- Job: close the underside of a foam drone wing over its spars, outboard of the rotor boom, and restore the wing's lower skin.
- Datum: x forward, y outward along the span, z up; mm.
- Bed in the wing: x -84 to 34, y 402 to 890, with its joint face at z 254.
- Lower skin: a 13% section with 3% camber, chord 250 at the inner end and 212 at the outer.
- Spars centred in the joint face: at x 20, 16 thick to y 470, then 14 to y 880; at x -72, 14 thick to y 470, then 12 to y 830.
- Leads for aileron servo and tip light run outward between the spars. The wing has a duct for them above the joint face, open downward: x -58 to 6, as far as y 882, at least 5 deep.
- A servo in a 48 x 34 mount goes in from below, centred at x -39, y 546. It pulls with 35 N.
- Open air at 20 m/s, dust, up to 35 °C.
- One per aircraft, 300 a year.

The cover continues the wing's skin, so I mould it in the same bead foam; it then flexes and expands with the wing. Its parting face is the joint face at z = 254, through the middle of the spars. Each spar bed is therefore a half-round groove with no undercut, and the cover grips the lower half of each tube.

Between the grooves a duct 64 mm wide takes the leads. Its floor lies at z 244 as far as y 516 and at 249 from y 600 outward, because the wing's lower skin rises toward the tip while the spars stay level. That leaves about 4 to 10 mm of foam to the outside. Between those two stretches the light's lead runs on in the wing's own duct above, and the cover's foam stays solid, so the servo's pocket has firm walls and a seat to bond to. The pocket opens downward, and a small opening beside it lets the servo's lead up into the duct. The servo can be changed without opening the glued joint.

CAD program (CadQuery, mm):

```python
"""Outer cover left."""

import math
import cadquery as cq

WING = [(88, 74, -200, 245, 235), (1040, 62, -138, 256, 251)]
WING_FOIL = (0.13, 0.03)
EDGE = 3.2  # trailing edges, thick enough for the beads to fill
JOINT_Y = 118
RIB = 12
# x, d, end of a spar; d: thickness as far as SLEEVE_END; beyond it the spar is 2 thinner
MAIN_SPAR, REAR_SPAR, SPAR_Z, SPAR_START, SLEEVE_END = (20, 16, 880), (-72, 14, 830), 254, 420, 470
COVER_X = (-84, 34)
COVER_END = 890
DUCT_X = (-58, 6)
# part, start, end, rod, servo of a control surface; servo: ahead of and under the hinge
AILERON = (0.77, 500, 1030, 570, (68, -15.5))
HINGE_DEPTH = 2
SERVO_MID = (8, -20)
BOOM_Y = 385
CLAMP_HALF = 17


def block(x0, x1, y0, y1, z0, z1, plane="XY"):
    return (
        cq.Workplane(plane)
        .workplane(offset=z0)
        .moveTo((x0 + x1) / 2, (y0 + y1) / 2)
        .rect(x1 - x0, y1 - y0)
        .extrude(z1 - z0)
    )


def rod(x, y0, y1, d):
    """A rod along y at the height of the spars."""
    return cq.Workplane("XZ", origin=(x, y0, SPAR_Z)).circle(d / 2).extrude(y0 - y1)


def between(rows, at):
    """The row at that station, on a straight line between the two given ones."""
    t = (at - rows[0][0]) / (rows[1][0] - rows[0][0])
    return [a + (b - a) * t for a, b in zip(*rows)]


def foil_point(row, foil, part, side, lift=0.0):
    """The point at that part of the chord, on the upper (1) or lower (-1) skin of a four-digit section."""
    y, front, rear, nose, tail = row
    chord, (thick, camber) = front - rear, foil
    half = 5 * thick * chord * (0.2969 * part ** 0.5 - 0.126 * part - 0.3516 * part ** 2 + 0.2843 * part ** 3 - 0.1036 * part ** 4)
    mean = camber * chord * (1 - ((part - 0.4) / (0.4 if part < 0.4 else 0.6)) ** 2)
    z = nose + (tail - nose) * part + mean + side * (half + EDGE / 2 * part ** 0.5 + lift)
    return cq.Vector(front - part * chord, y, z)


def foil_section(row, foil):
    turns = [k / 12 for k in range(-12, 13)]
    points = [foil_point(row, foil, t * t, math.copysign(1, t)) for t in turns]
    skin = cq.Edge.makeSpline(points, parameters=turns)
    return cq.Wire.assembleEdges([skin, cq.Edge.makeLine(points[-1], points[0])])


def panel(rows, foil, start, end):
    return cq.Workplane(obj=cq.Solid.makeLoft([foil_section(between(rows, y), foil) for y in (start, end)], True))


def servo_place(surface):
    """At the servo of a control surface, square to its hinge line: x forward, y along the line."""
    part, start, end, rod_y, (ahead, under) = surface

    def point(station):
        return foil_point(between(WING, station), WING_FOIL, part, 1, -HINGE_DEPTH)

    along = (point(end) - point(start)).normalized()
    forward = along.cross(cq.Vector(0, 0, 1)).normalized()
    up = forward.cross(along)
    return cq.Plane(origin=point(rod_y) + forward * ahead + up * under, xDir=forward, normal=up)


cover = panel(WING, WING_FOIL, JOINT_Y + RIB, WING[1][0]).intersect(
    block(*COVER_X, BOOM_Y + CLAMP_HALF + 0.2, COVER_END, 205, SPAR_Z)
)

# What is open to the top
for x, d, end in (MAIN_SPAR, REAR_SPAR):
    cover = cover.cut(rod(x, JOINT_Y, SLEEVE_END + 1, d + 0.1))
    cover = cover.cut(rod(x, SPAR_START, end + 1, d - 1.9))
cover = cover.cut(block(*DUCT_X, BOOM_Y, 516, 244, 270))
cover = cover.cut(block(*DUCT_X, 600, COVER_END - 8, 249, 270))

# What is open to the underside
servo = servo_place(AILERON)
cover = cover.cut(block(SERVO_MID[0] - 24.2, SERVO_MID[0] + 24.2, SERVO_MID[1] - 17.2, SERVO_MID[1] + 17.2, -25, 6, servo))
cover = cover.cut(block(-19, 19, -3, 8, -25, 5, servo))
lead = block(5, 25, -58, -36, -25, 14, servo)
cover = cover.cut(lead)

result = cover
```
